At each end of a battery case's series of AA cells, one contact has to pass up to 0.8 A from the cell to a soldered lead of 1.3 mm outer diameter. It is pushed 11.1 mm deep into a pair of facing slots in the plastic, 0.5 mm wide and 13.4 mm across at the bottom, 13.65 mm at the mouth, and must stay there without glue; the cell's pole or a separate coil spring bears on it 7.4 mm from the slots' bottom, and the lid's floor lies 15 mm from that bottom. The yearly need is 40,000.

A separate spring supplies the pressure, so this can be a flat plate, the cheapest thing to stamp. I take 0.4 mm steel strip, DC01, and nickel plate it afterwards so that it takes solder and doesn't rust at the contact.

The plate is 13.3 mm wide and slides freely into the slots, with its leading corners cut back by 0.6 mm. Near the mouth a barb on each edge widens it to 13.8 mm. There the slots are about 13.6 mm across, so each barb bites 0.1 mm into the plastic and holds. The long ramp of the barb faces the way in, the short one the way out.

A lug 3.2 mm wide runs 3.6 mm out of the slots, with a 1 mm hole for the lead's strands. Soldering there keeps the iron off the plastic posts. The whole plate is 14.7 mm long and stays 0.3 mm clear of the lid's floor.

CAD program (CadQuery, mm):

```python
"""Terminal contact."""

import cadquery as cq

BOX_H = 18
SEAM = 5.4
WALL = 1.5
STRIP = 0.4
CONTACT_W = 13.6
CONTACT_BITE = 0.1
CONTACT_H = BOX_H - WALL - SEAM
LUG_W, LUG_L, LUG_HOLE = 3.2, 3.6, 1
WAY_W = 3
WAY_H = 2.4


def contact_outline(width, lug):
    """Corners (x, y, radius) of a cell contact, anticlockwise. y = 0 goes in first; the barbs bite the case's slots. This terminal has a lug; lug=False with a width of 28.9 gives the case's other contact, which joins two cells and has a notch where a lead passes."""
    half = width / 2 - 0.15
    notch = [] if lug else [(WAY_W / 2, WAY_H, 1), (WAY_W / 2, 0, 0.4)]
    side = [(half - 0.6, 0, 0.3), (half, 0.6, 0.3), (half, CONTACT_H - 5, 0), (width / 2 + CONTACT_BITE, CONTACT_H - 3.5, 0),
            (width / 2 + CONTACT_BITE, CONTACT_H - 2, 0), (half, CONTACT_H - 1.8, 0), (half, CONTACT_H, 0.4)]
    tag = [(LUG_W / 2, CONTACT_H, 0.3), (LUG_W / 2, CONTACT_H + LUG_L, 1)] if lug else []
    corners = notch + side + tag
    return corners + [(-x, y, r) for x, y, r in reversed(corners)]


LUG_HOLE_AT = (0, CONTACT_H + LUG_L - LUG_W / 2)
width = CONTACT_W
lug = True

corners = contact_outline(width, lug)
plate = cq.Workplane("XY").polyline([c[:2] for c in corners]).close().extrude(STRIP)
for x, y, r in corners:
    if r:
        plate = plate.edges("|Z").edges(cq.selectors.NearestToPointSelector((x, y, STRIP / 2))).fillet(r)
if lug:
    plate = plate.cut(cq.Workplane("XY").center(*LUG_HOLE_AT).circle(LUG_HOLE / 2).extrude(STRIP))

result = plate
```
